- Clamps a small slot sensor anywhere along an aluminium channel; three sensors a module, 600 pieces a year.
- The channel is 15.4 wide inside. A rib 2 thick stands out from each wall, leaving a gap of 10.6 between them. The sensor sits on the ribs, this part lies under them.
- The sensor's tab is 3 thick, with two 3.5 mm holes 7 apart across the channel. M3 x 8 screws, tightened to 0.15 N m.
- It is slid in from the channel's end and mustn't turn when the screws are tightened.
- Sensor leads run 5.4 below the ribs.
- Dry, indoors.

- **Shape:** one plate with both threads replaces two loose nuts. At 15 mm across it has 0.2 mm play a side, so it slides but can't turn, and it laps 2.2 mm under each rib. Along the channel, 7 mm is enough.
- **Thickness:** 3.04 mm gives six turns of M3 thread. The 8 mm screw passes tab, ribs and plate and ends level with the underside, 2.4 mm above the leads.
- **Strength:** 0.15 N m pulls about 250 N a screw. With the ribs bearing 2.9 mm outside the screws, the plate bends with 725 N mm. The section at a hole, 4 mm wide, has 6.2 mm³: 118 MPa, half of what S235 bears.
- **Making:** the blank is laser-cut, the holes drilled and tapped in a jig, and the plate zinc-plated.

The part in build123d (millimetres):

```python
"""Sensor nut."""

import math
from dataclasses import dataclass
from build123d import *

SENSOR_HOLES = 7
NUT_PLATE_L, NUT_PLATE_W, NUT_PLATE_T = 7, 15, 3.04
THREAD_PITCH = {3: 0.5, 4: 0.7, 5: 0.8}
DRILL_POINT = 140


@dataclass
class Holes:
    """Like holes: their mouths, the way they go in, and their sizes."""

    at: list
    way: tuple
    d: float
    depth: float
    through: bool = False
    thread: float = 0  # length of thread; d is then its size
    reamed: float = 0  # length reamed to d
    counterbore: tuple = ()  # diameter, depth
    countersink: float = 0

    @property
    def drill(self):
        return round(self.d - THREAD_PITCH[self.d] if self.thread else self.d - 0.2 if self.reamed else self.d, 1)


NZ = (0, 0, -1)
SIDES = (-1, 1)
NUT_PLATE_HOLES = Holes([(0, s * SENSOR_HOLES / 2, NUT_PLATE_T) for s in SIDES], NZ, 3, NUT_PLATE_T, through=True, thread=NUT_PLATE_T)


def drill(*groups):
    """Cuts holes in the piece being built."""
    for h in groups:
        sunk = h.counterbore[1] if h.counterbore else 0
        with Locations(*[Plane(at, z_dir=h.way).location for at in h.at]):
            if h.counterbore:
                rod(*h.counterbore, mode=Mode.SUBTRACT)
            if h.d:
                rod(h.drill, h.depth, mode=Mode.SUBTRACT)
            if h.thread or h.reamed:
                rod(h.d, h.thread or h.reamed, mode=Mode.SUBTRACT)
            if h.countersink:
                with Locations((0, 0, sunk)):
                    Cone(h.countersink / 2, h.d / 2, (h.countersink - h.d) / 2, align=STANDING, mode=Mode.SUBTRACT)
            if h.d and not h.through:
                with Locations((0, 0, h.depth)):
                    Cone(h.drill / 2, 0, h.drill / 2 / math.tan(math.radians(DRILL_POINT / 2)), align=STANDING, mode=Mode.SUBTRACT)


STANDING = (Align.CENTER, Align.CENTER, Align.MIN)


def rod(d, length, z=0, mode=Mode.ADD):
    """A cylinder that stands on height z."""
    with Locations((0, 0, z)):
        Cylinder(d / 2, length, align=STANDING, mode=mode)


def pad(plane, width, height, radius, amount, at=(0, 0), mode=Mode.ADD):
    """Extrudes a rectangle with round corners from a plane."""
    with BuildSketch(plane) as sketch:
        with Locations(at):
            RectangleRounded(width, height, radius)
    extrude(sketch.sketch, amount, dir=plane.z_dir, mode=mode)


with BuildPart() as nut:
    pad(Plane.XY, NUT_PLATE_L, NUT_PLATE_W, 1, NUT_PLATE_T)
    drill(NUT_PLATE_HOLES)

result = nut.part
```
